A rodless air slide needs its pressure tube. A piston runs inside, and magnets on it drag a carriage along the outside.

- Inside: two wear rings of 5.94 mm and two rubber lip seals, 6.5 mm across when free, at up to 400 mm/s.
- Outside: plastic rings with a 7.7 mm bore, and rubber wipers.
- Magnets: inner stack 5.5 mm OD, outer stack 8.3 mm ID. The pull between them must pass the wall undisturbed.
- Ends: each sits in a 7.7 mm seat, 4 mm deep, in plates 272 mm apart face to face. A 7.5 x 1 O-ring lies 1.2 to 2.6 mm behind each face. Another part sets the plates' distance, and the tube must not.
- Air: dry, 0.7 MPa, proof 1.05 MPa.
- 3,000 a year.

The wall stands between two sets of magnets, so it has to be non-magnetic and thin. 304 stainless at 6 mm bore and 7.6 mm outside gives 0.8 mm. Proof pressure stresses it to 1.05 × 3 / 0.8 = 3.9 MPa.

A long 6 mm bore is hard to finish, so I buy precision tube drawn over a mandrel, with its bore burnished to H9 and Ra 0.4. We saw it, face it and grind the outside centreless for the rings and wipers. No tool goes into the bore beyond the lead-ins.

Between the seat floors there are 280 mm. The tube is 279.7 long, so it never holds the plates apart.

Both edges of each end taper by 0.25 mm over 0.7 mm. That opens the bore to 6.5 mm, the free size of the seal lips, and brings the outside down to 7.1 mm, which enters the 7.5 mm O-ring without cutting it.

The model, in FreeCAD:

```python
"""Cylinder tube."""

import FreeCAD as App
import Part
from FreeCAD import Vector

STROKE, BORE = 230, 6
CARRIAGE_L, STOP_PROUD = 40, 1
HALF_GAP = (STROKE + CARRIAGE_L) / 2 + STOP_PROUD
TUBE_D = 7.6
TUBE_SEAT = 4
TUBE_END_PLAY = 0.3
TUBE_L = 2 * (HALF_GAP + TUBE_SEAT) - TUBE_END_PLAY
SEAL_LEAD, SEAL_LEAD_R = 0.7, 0.25  # lead-ins for the seals


def half_section(points):
    """A face of (radius, height) corners, to be revolved."""
    corners = [Vector(r, 0, z) for r, z in points]
    return Part.Face(Part.makePolygon(corners + corners[:1]))


inner, outer = BORE / 2, TUBE_D / 2
end = [(inner, SEAL_LEAD), (inner + SEAL_LEAD_R, 0), (outer - SEAL_LEAD_R, 0), (outer, SEAL_LEAD)]
section = half_section(end + [(r, TUBE_L - z) for r, z in reversed(end)])
tube = section.revolve(Vector(0, 0, 0), Vector(0, 0, 1), 360)

result = tube
Part.show(result)
```
